The drive unit of our pallet truck slides up and down on two posts, and this note asks for the post. Heights count from the deck's top.

The deck is 15.9 mm thick and reachable from below. The edge of its wheel opening passes 35 mm from the post's axis. The unit's sleeve has two 20 mm lined bushes, centred at 99 and 205 mm when it is down. It must come to rest at 87 mm, on the post. A steel bracket, screwed down at 227 mm with one M10, holds the top and the spring above the sleeve.

In a laden emergency stop the lower bush pushes with 4.8 kN and the upper with 3.6 kN the other way. With the top held, that leaves 280 Nm and 3.6 kN at the foot. The two posts have to line up with sleeves already fixed in one plate. 600 a year, running dry.

Braking loads the post sideways, and the slim upper part depends on the bracket. Free at the top, it would see 3.6 x 118 - 4.8 x 12 = 367 Nm at its shoulder, about 470 MPa. So the top has an M10 thread 24 mm deep, which ties it to the bracket.

The post is turned from 42CrMo4. Its upper 140 mm are ground to 19.96 mm for the bushes. Below, it is 34 mm thick, and the step at 87 mm is the sleeve's rest. Sliding length, shoulder and the fillet between them are induction-hardened and ground. The fillets have a radius of 1.5 mm.

The foot is a flange 66 mm wide and 16 mm thick, which stays 2 mm clear of the wheel opening. Four M10 threads on a 48 mm circle take screws from below. They can stay loose until the sleeves have lined the posts up.

The model, in CadQuery:

```python
"""Guide post. Its foot stands on the deck at z = 0; the springs press the drive unit onto its shoulder."""

import math
import cadquery as cq

T19 = 19.05
PITCH = {3: 0.5, 4: 0.7, 5: 0.8, 6: 1, 8: 1.25, 10: 1.5, 20: 2.5}
PLAY = 0.04  # off turned pins that turn or slide


def polar(r, angle):
    return r * math.cos(math.radians(angle)), r * math.sin(math.radians(angle))


PIN = 20
DECK_Z = 203
GEAR_Z = 258
GEAR_H = 20
SLEW_H = 22
SLEW_Z = GEAR_Z + GEAR_H + 2
SLEW_RECESS = 3
PLATE_Z = SLEW_Z + SLEW_H - SLEW_RECESS
PLATE_TOP = PLATE_Z + T19
POST_D = 34
POST_THREAD = 24
SLEEVE_Z = 290
SLEEVE_FLANGE = 12
POST_FOOT, POST_FILLET, POST_SCREWS = (66, 16), 1.5, [polar(24, 45 + 90 * k) for k in range(4)]
SPRING_FITTED = 100
SPRING_Z = PLATE_TOP + SLEEVE_FLANGE
POST_TOP = SPRING_Z + SPRING_FITTED


def tap(part, d, depth):
    """A blind thread down from the top, over a core hole that is three pitches deeper."""
    pitch = PITCH[d]
    core = round(d - pitch + 0.01, 1)
    return (
        part.faces(">Z").workplane(origin=(0, 0, 0)).hole(d, depth)
        .faces(">Z").workplane(origin=(0, 0, 0)).hole(core, depth + 3 * pitch)
    )


r, seat, shoulder, top, (foot, high) = (PIN - PLAY) / 2, POST_D / 2, SLEEVE_Z - DECK_Z, POST_TOP - DECK_Z, POST_FOOT

guide = (
    cq.Workplane("XZ")
    .lineTo(foot / 2, 0)
    .lineTo(foot / 2, high)
    .lineTo(seat + POST_FILLET, high)
    .tangentArcPoint((-POST_FILLET, POST_FILLET))
    .lineTo(seat, shoulder)
    .lineTo(r + POST_FILLET, shoulder)
    .tangentArcPoint((-POST_FILLET, POST_FILLET))
    .lineTo(r, top - 0.8)
    .lineTo(r - 0.8, top)
    .lineTo(0, top)
    .close()
    .revolve(360, (0, 0, 0), (0, 1, 0))
)
guide = tap(guide, 10, POST_THREAD)
screws = cq.Workplane("XY").pushPoints(POST_SCREWS).circle(10 / 2).extrude(high)

result = guide.cut(screws)
```
